- Job: ends the travel of a robot's base joint 176° either side of zero, and takes a Ø4 gauge pin at zero.
- Datum: the joint's rotating output face, z = 0, upward; at zero the part points along -Y.
- Below: Ø50 flange with a Ø19.97 pilot 2.5 high, six M5 threads on Ø31 (first at 30°) and a Ø4 dowel at (15.5, 0).
- Above: a turntable hub, Ø50, with its face at z = 6 and a Ø20 pilot hole; the same screws and dowel pass through.
- A fixed Ø8 tube stands on the axis.
- Fixed deck: top at z = 1.5, with a Ø70 opening. Its Ø5 stop pin stands at (0, 62) up to z = 6; its gauge hole is at (0, -52).
- A fixed roof lies at z = 8 outside Ø53.
- Load: 110 N m against the pin. Dry, indoors.
- One a year.

At 62 mm radius, 110 N m puts 1.8 kN on the tip, and the tip must be narrow: to meet a Ø5 pin at 176° from both sides it can be only 3.65 mm wide. That calls for 42CrMo4, milled from both sides and blackened.

The blade is 4 mm thick, from z = 2 to 6, so it clears the deck by 0.5 and the roof by 2. Fillets of R3.2 widen the tip's root and still let the pin touch the straight flank. The worst bending there is about 230 MPa; a sharp corner would concentrate it.

The Ø50 hub is the full 6 mm, because it is clamped between flange and turntable. It repeats the joint's pilot on top and has a matching recess below, so the turntable stays centred. The Ø10 bore clears the fixed tube by 1 mm all round. The gauge hole lies at 52 mm, in the wide part of the blade.

CAD program (CadQuery, mm):

```python
"""Stop arm. Clamped between J1's output flange (z = 0) and the turntable; it stops J1, and the gauge pin passes it at zero."""

import math
import cadquery as cq

SWING = 175  # each way from the stretched arm
OVERRUN = 1  # from the controller's limit to the stop or buffer
GAUGE_PIN = 4
SLIP = 0.03
FLANGE_CLEAR = 5.5
PILOT, TUBE = 20, 10
FLANGE_CIRCLE, FLANGE_PIN, STOP_PIN = 31, 4, 5
PILOT_HEIGHT = 2.5
J1_STOP_RADIUS, STOP_ARM_HEIGHT, STOP_BLADE = 62, 6, 4  # J1's stop pin stands at the rear of the deck
J1_GAUGE = [(0, -52)]
TURNTABLE_HUB = 50


def stop_arm_blade():
    """A blade along -Y, whose narrow tip meets the deck's pin from either side."""
    pin, eye = STOP_PIN / 2, TURNTABLE_HUB / 2 + 2
    half_tip = J1_STOP_RADIUS * math.sin(math.radians(180 - SWING - OVERRUN)) - pin
    shoulder, neck, end = half_tip + 7, J1_STOP_RADIUS - pin - 1, J1_STOP_RADIUS + pin
    tangent = math.atan2(-neck, shoulder) + math.acos(eye / math.hypot(shoulder, neck))
    x, y = eye * math.cos(tangent), eye * math.sin(tangent)
    return (
        cq.Workplane("XY", origin=(0, 0, STOP_ARM_HEIGHT - STOP_BLADE))
        .moveTo(x, y)
        .lineTo(shoulder, -neck)
        .lineTo(half_tip, -neck)
        .lineTo(half_tip, -end)
        .lineTo(-half_tip, -end)
        .lineTo(-half_tip, -neck)
        .lineTo(-shoulder, -neck)
        .lineTo(-x, y)
        .threePointArc((0, eye), (x, y))
        .close()
        .extrude(STOP_BLADE)
        .edges("|Z")
        .filter(lambda e: abs(e.Center().y + neck) < 0.1)
        .fillet(3.2)
    )


pilot_bore = (
    cq.Workplane("XZ")
    .polyline([
        (0, 0),
        (PILOT / 2 + 0.3, 0),
        (PILOT / 2, 0.3),
        (PILOT / 2, PILOT_HEIGHT + 0.5),
        (0, PILOT_HEIGHT + 0.5),
    ])
    .close()
    .revolve(360, (0, 0), (0, 1))
)
tube_bore = cq.Workplane("XY").circle(TUBE / 2).extrude(STOP_ARM_HEIGHT + PILOT_HEIGHT)
flange_holes = (
    cq.Workplane("XY")
    .polarArray(FLANGE_CIRCLE / 2, 30, 360, 6)
    .circle(FLANGE_CLEAR / 2)
    .extrude(STOP_ARM_HEIGHT)
)
flange_pin_hole = (
    cq.Workplane("XY")
    .center(FLANGE_CIRCLE / 2, 0)
    .circle(FLANGE_PIN / 2)
    .extrude(STOP_ARM_HEIGHT)
)
gauge_hole = cq.Workplane("XY").pushPoints(J1_GAUGE).circle(GAUGE_PIN / 2).extrude(STOP_ARM_HEIGHT)

result = (
    cq.Workplane("XY")
    .circle(TURNTABLE_HUB / 2)
    .extrude(STOP_ARM_HEIGHT)
    .union(stop_arm_blade())
    .union(cq.Workplane("XY").circle((PILOT - SLIP) / 2).extrude(STOP_ARM_HEIGHT + PILOT_HEIGHT))
    .cut(pilot_bore)
    .cut(tube_bore)
    .cut(flange_holes)
    .cut(flange_pin_hole)
    .cut(gauge_hole)
)
```
